A soft silicone tentacle is bent by two braided cords, 0.5 mm thick. Near its tip, something must pass their pull into the silicone. That is this part; 2,000 a year.

- It starts 322 mm from the root. The tentacle's radius is 5.8 mm there and falls by 0.04 mm per mm toward the tip, which is 58 mm further on. At least 1.4 mm of silicone should cover the part.
- The cords arrive almost parallel to the axis, 2.3 mm from it on opposite sides. Each runs in a braided sleeve, 1.6 mm thick, that is cast in too and ends at this part.
- A cord pulls with 11 N in normal use and 21 N if the tentacle is held straight. The silicone is very soft: 0.083 MPa stretches it to double length.
- The part is cast in. It must hang at its exact place in the mould while two 0.8 mm core wires run where the cords will lie.
- The cords are threaded and tied after casting, and may be replaced.

Soft silicone gives way under a small hard point, so the pull has to be spread. The anchor is a turned 6061 pin with three faces toward the root: a head 8 mm across and two discs 6.6 mm across behind it. Together, less the ends of the two sleeves, they have 105 mm², which makes 0.1 MPa at 11 N and 0.20 MPa at 21 N, and twice that when both cords pull alike. Silicone also fills the grooves between them and locks the part in.

The discs are smaller than the head because the tentacle tapers. At least 1.5 mm of silicone remains everywhere but at the eye. The stem is 2.5 mm thick; at 21 N the discs load it with about 12 N, or 2.4 MPa.

A 3 mm eye runs across the head. In the mould a cross pin through it holds the anchor in place, and the pin leaves a window on each side. Two 1 mm holes lead from the root side into the eye. They take the core wires first and the cords later, which are drawn out through the windows and knotted.

CAD program (build123d, mm):

```python
"""Anchor. Its eye hangs on a cross pin of the mould, which leaves a window on each side: through these the cords are drawn out and knotted.
z = 0 is the head's face toward the tentacle's root, 322 mm from it; +z points to the tip."""

import math
from build123d import *

X = (1, 0, 0)
Y = (0, 1, 0)


class Sizes:
    def __init__(self, **sizes):
        vars(self).update(sizes)


TENDON = Sizes(root=11.5, angles=(0, 40), end=2.3, guide_at=200, guide=6.5, guide_pin=2)  # end: the cords' distance from the axis at the anchor; the other sizes don't shape this part
ANCHOR = Sizes(at=322, r=4, head=7, eye=3, stem=1.25, discs=(11, 16.5), disc_r=3.3, thick=1.5, hole=1)  # 105 mm2 bear on the silicone: 0.1 MPa at 11 N


def polar(r, angle):
    return r * math.cos(math.radians(angle)), r * math.sin(math.radians(angle))


def eased(points):
    """An outline of (r, z); a third number breaks that corner by so much."""
    out = []
    for before, p, after in zip(points[-1:] + points[:-1], points, points[1:] + points[:1]):
        if len(p) == 2:
            out.append(p)
        else:
            out += [tuple(a + (b - a) * p[2] / math.dist(p[:2], q[:2]) for a, b in zip(p[:2], q)) for q in (before, after)]
    return out


def section(points):
    with BuildSketch(Plane.XZ) as outline:
        Polygon(*eased(points), align=None)
    return outline.sketch


def turned(points):
    with BuildPart() as part:
        revolve(section(points), Axis.Z)
    return part.part


def ring(inner, outer, z0, z1):
    return turned([(inner, z0), (outer, z0), (outer, z1), (inner, z1)])


def circle_of(r, count, first=0):
    return [polar(r, first + 360 * k / count) for k in range(count)]


def bores(places, d, z0, z1):
    return [Pos(x, y) * ring(0, d / 2, z0, z1) for x, y in places]


def drilled(outline, *cuts):
    """A turned piece, less the given sets of holes and pockets."""
    with BuildPart() as piece:
        revolve(section(outline), Axis.Z)
        for cut in filter(None, cuts):
            add(cut, mode=Mode.SUBTRACT)
    return piece.part


ANCHOR_EYE, ANCHOR_HOLES = Plane((0, 0, ANCHOR.head / 2), Y, X).location, circle_of(TENDON.end, 2)


def anchor_outline():
    s = ANCHOR
    discs = [p for z in s.discs for p in ((s.stem, z), (s.disc_r, z), (s.disc_r, z + s.thick), (s.stem, z + s.thick))]
    return [(0, 0), (s.r, 0), (s.r, s.head), (s.stem, s.head), *discs[:-2], (*discs[-2], 0.5), (0, discs[-1][1])]


s = ANCHOR

result = drilled(anchor_outline(), ANCHOR_EYE * ring(0, s.eye / 2, -s.r - 1, s.r + 1), bores(ANCHOR_HOLES, s.hole, 0, s.head / 2))
```
